Ten a year: the body of a rover's camera, closed by a snap-on front that users can remove. Datum: centre of the mouth, x to the rover's left, y up.

The front is 50 mm square with 10.5 mm corners. Its lip is 45.4 mm square and 3.3 mm deep, with a 3 mm slot at the top, at x = 9. Four spring arms, 8 mm wide and 16.5 mm long, stand at the middles of the sides. Their barbs reach 23.8 mm from the centre and need a holding edge 12.2 mm behind the mouth. The side pair lets go when pulled; the upper and lower ones must be pressed in.

A speaker, 20 mm across and 4 mm thick, sits at the back, with a two-pin 2.54 mm supply plug at (-12, -9). The back meets a circuit deck 27 mm behind the mouth. A range sensor and a mast are glued on; the mast can bring 550 N mm.

Snap pockets inside a deep box would need slides in a mould. At ten a year I sinter it in PA12, open side up, and they cost nothing.

The walls are 2 mm. Each pocket is 1.1 mm deep, which gives the barb 0.3 mm of room and leaves 0.9 mm outside, so it doesn't break through. Two 2 mm holes, one above and one below, let pins press the latches in. The lower one opens inside a short collar, 10 mm across, under the shell. A notch in one side takes a blade to prise the front off.

A 2 mm rib at x = 9 enters the front's slot. Being off centre, it allows only one way in. A 0.8 mm chamfer leads the lip into the mouth.

On the back wall a ring with a 20.6 mm bore centres the speaker over twelve 1.5 mm sound holes, and a window beside it passes the supply plug. The back edges are rounded to 9 mm.

The model, in CadQuery:

```python
"""Camera shell. The origin is 2 mm in front of the mouth's centre, on the outer face of the closed front; x to the rover's left, y up, z forward."""

import cadquery as cq

PLAY = 0.3  # between printed pieces
PITCH = 2.54
CAMERA = 50
CAMERA_DEPTH = 29
CAMERA_CORNER = 10.5
CAMERA_BACK_R = 9
CAMERA_WALL = 2
FACE_T = 2  # with its pane, in front of the shell
FACE_LIP = 3.3
MOUTH_LEAD_IN = 0.8
KEY = (9, 2, 1.5)  # a rib under the shell's top lets the face in one way only: off centre, wide and high
HOOK = (8, 1.2, 16.5)  # wide, thick and long
BARB = 0.8  # beyond the shell's inner wall
CATCH_Z = -14.2  # the edge that the barbs hold by
RELEASE_HOLE_D = 2
STAND_SOCKET = (10, 3, -13)  # across, high, behind the face
SPEAKER = (20, 4)
SPEAKER_AT = (3, -5)
CAMERA_INLET = (-12, -9)


def block(wide, long, z0, z1, at=(0, 0)):
    return cq.Workplane("XY", origin=(*at, z0)).rect(wide, long).extrude(z1 - z0)


def disc(d, z0, z1, at=(0, 0)):
    return cq.Workplane("XY", origin=(*at, z0)).circle(d / 2).extrude(z1 - z0)


def rounded(wide, long, radius, z0, z1, at=(0, 0)):
    return block(wide, long, z0, z1, at).edges("|Z").fillet(radius)


def camera_body(inset=0.0):
    size = CAMERA - 2 * inset
    body = rounded(size, size, CAMERA_CORNER - inset, -FACE_T, inset - CAMERA_DEPTH)
    return body.faces("<Z").edges().fillet(CAMERA_BACK_R - inset)


floor, wall, hook_end = CAMERA_WALL - CAMERA_DEPTH, CAMERA / 2 - CAMERA_WALL, -FACE_T - HOOK[2]
across, high, behind = STAND_SOCKET

# the collar underneath: a socket for a table stand, which the rover doesn't have
underside = cq.Workplane("XZ", origin=(0, -CAMERA / 2, behind))
collar = underside.workplane(offset=-1).circle(across / 2).extrude(high + 1)
socket = underside.circle((across - 4) / 2).extrude(high)

mouth = cq.selectors.BoxSelector(
    (-wall - 0.5, -wall - 0.5, -FACE_T - 0.1),
    (wall + 0.5, wall + 0.5, -FACE_T + 0.1),
    boundingbox=True,
)
shell = (
    camera_body()
    .union(collar)
    .cut(socket)
    .cut(camera_body(CAMERA_WALL))
    .edges(mouth)
    .chamfer(MOUTH_LEAD_IN)
)
shell = shell.union(block(KEY[1], 2 * KEY[2], -FACE_T - MOUTH_LEAD_IN, -FACE_T - 2 * FACE_LIP, (KEY[0], wall)))

# pockets for the face's barbs
pocket = (
    cq.Workplane("XY")
    .box(1 + BARB + PLAY, HOOK[0] + 1, CATCH_Z - hook_end + 0.5, centered=(False, True, False))
    .translate((wall - 1, 0, hook_end - 0.5))
)
for angle in (0, 90, 180, 270):
    shell = shell.cut(pocket.rotate((0, 0, 0), (0, 0, 1), angle))

# for a pin on each latch: on top, and in the stand's socket
release = (
    cq.Workplane("XZ", origin=(0, 0, CATCH_Z - 0.7))
    .circle(RELEASE_HOLE_D / 2)
    .extrude(CAMERA / 2, both=True)
)
shell = shell.cut(release)
shell = shell.cut(block(2 * CAMERA_WALL, 5, -FACE_T, -FACE_T - 1, (-CAMERA / 2, 10)))  # notch to prise the face off

shell = shell.union(disc(SPEAKER[0] + 2.6, floor - 0.5, floor + 2, SPEAKER_AT))
shell = shell.cut(disc(SPEAKER[0] + 2 * PLAY, floor, floor + 2, SPEAKER_AT))

# sound holes
sound_holes = (
    cq.Workplane("XY", origin=(SPEAKER_AT[0], SPEAKER_AT[1] - 3, -CAMERA_DEPTH))
    .rarray(3, 3, 4, 3)
    .circle(1.5 / 2)
    .extrude(CAMERA_WALL)
)
shell = shell.cut(sound_holes)
shell = shell.cut(
    rounded(2 * PITCH + 1.2, PITCH + 1.2, 0.6, -CAMERA_DEPTH, floor + 1, CAMERA_INLET)
)  # for the supply's two sockets

result = shell
```
